A micro servo pulls the leg tendons of a toy spider through a crank pin. We need the arm that joins the two, once.

Work from the free face of the servo's horn, z = 0, with the shaft on the z axis and the servo above. The horn has a 7 mm hub and one arm, 4.6 mm wide, whose rounded tip is centred 9 mm out along -y. Both are 1.5 mm thick there. An M2 screw, head 4 mm across and 1.6 high, goes up the shaft's centre.

The pin is a steel sleeve, 6 mm across, held by an M2.5 screw. It stands at y = -6 and starts at z = -5.5. The tendons pull it sideways with about 4.4 N, 4.5 mm below its start. The servo can stall at 180 N mm. It swings 90° each way.

The horn's centre screw alone could slip under torque, so the crank is keyed on the arm. A pocket 1.5 mm deep follows the horn's outline with 0.1 mm of play. At stall the arm's tip takes 180 / 9 = 20 N, against a wall about 1.7 mm thick.

Under the pocket lies a 3 mm floor with a 2.3 mm hole for the centre screw. A post 7.5 mm across reaches down to z = -5.5 and gives the 6 mm sleeve a full seat. It passes the screw's head by 0.25 mm. The pull on the pin bends the post's root by 4.4 x 7 = 31 N mm, which is little for that diameter.

Threads cut in plastic would wear as the pin is refitted, so a 3.5 mm hole, 4.7 mm deep, takes a melted-in M2.5 insert.

One piece of this shape is printed, solid, in PETG, post up. Two 0.2 mm steps round the centre hole let the pocket's floor print as straight bridges.

The part in FreeCAD (millimetres):

```python
"""Crank. It is keyed on the horn's arm; z = 0 is the horn's face."""

import math

import FreeCAD as App
import Part
from FreeCAD import Vector

PRINT_PLAY = 0.4
BRIDGE_STEP = 0.2
HORN_HUB = 7
HORN_ARM = 1.5
HORN_REACH = 9
HORN_TIP = 4.6
THROW = 6
CRANK_HUB, CRANK_FLOOR, CRANK_POST, CRANK_HEIGHT, M2_CLEAR = 10.6, 3, 7.5, 5.5, 2.3


def horn_outline(grow=0):
    hub = HORN_HUB / 2 + grow
    tip = HORN_TIP / 2 + grow
    y = -math.sqrt(hub**2 - tip**2)  # where the arm leaves the hub
    right, left = Vector(tip, y, 0), Vector(-tip, y, 0)
    tip_left, tip_right = Vector(-tip, -HORN_REACH, 0), Vector(tip, -HORN_REACH, 0)
    edges = [
        Part.Arc(right, Vector(0, hub, 0), left).toShape(),
        Part.LineSegment(left, tip_left).toShape(),
        Part.Arc(tip_left, Vector(0, -HORN_REACH - tip, 0), tip_right).toShape(),
        Part.LineSegment(tip_right, right).toShape(),
    ]
    return Part.Face(Part.Wire(edges))


pocket, outline = horn_outline(PRINT_PLAY / 4), horn_outline((CRANK_HUB - HORN_HUB) / 2)
crank = outline.translated(Vector(0, 0, -CRANK_FLOOR)).extrude(Vector(0, 0, CRANK_FLOOR + HORN_ARM))
crank = crank.fuse(Part.makeCylinder(CRANK_POST / 2, CRANK_HEIGHT, Vector(0, -THROW, -CRANK_HEIGHT))).removeSplitter()
crank = crank.cut(pocket.extrude(Vector(0, 0, HORN_ARM)))
crank = crank.cut(Part.makeCylinder(1.75, CRANK_HEIGHT - 0.8, Vector(0, -THROW, -CRANK_HEIGHT)))  # for an M2.5 heat-set insert
crank = crank.cut(Part.makeCylinder(M2_CLEAR / 2, CRANK_HEIGHT + HORN_ARM, Vector(0, 0, -CRANK_HEIGHT)))  # horn screw
# two steps, so that the pocket's floor prints as straight bridges
crank = crank.cut(Part.makeBox(HORN_HUB, M2_CLEAR, BRIDGE_STEP, Vector(-HORN_HUB / 2, -M2_CLEAR / 2, -BRIDGE_STEP)))
crank = crank.cut(Part.makeBox(M2_CLEAR, M2_CLEAR, 2 * BRIDGE_STEP, Vector(-M2_CLEAR / 2, -M2_CLEAR / 2, -2 * BRIDGE_STEP)))

result = crank.removeSplitter()
Part.show(result)
```
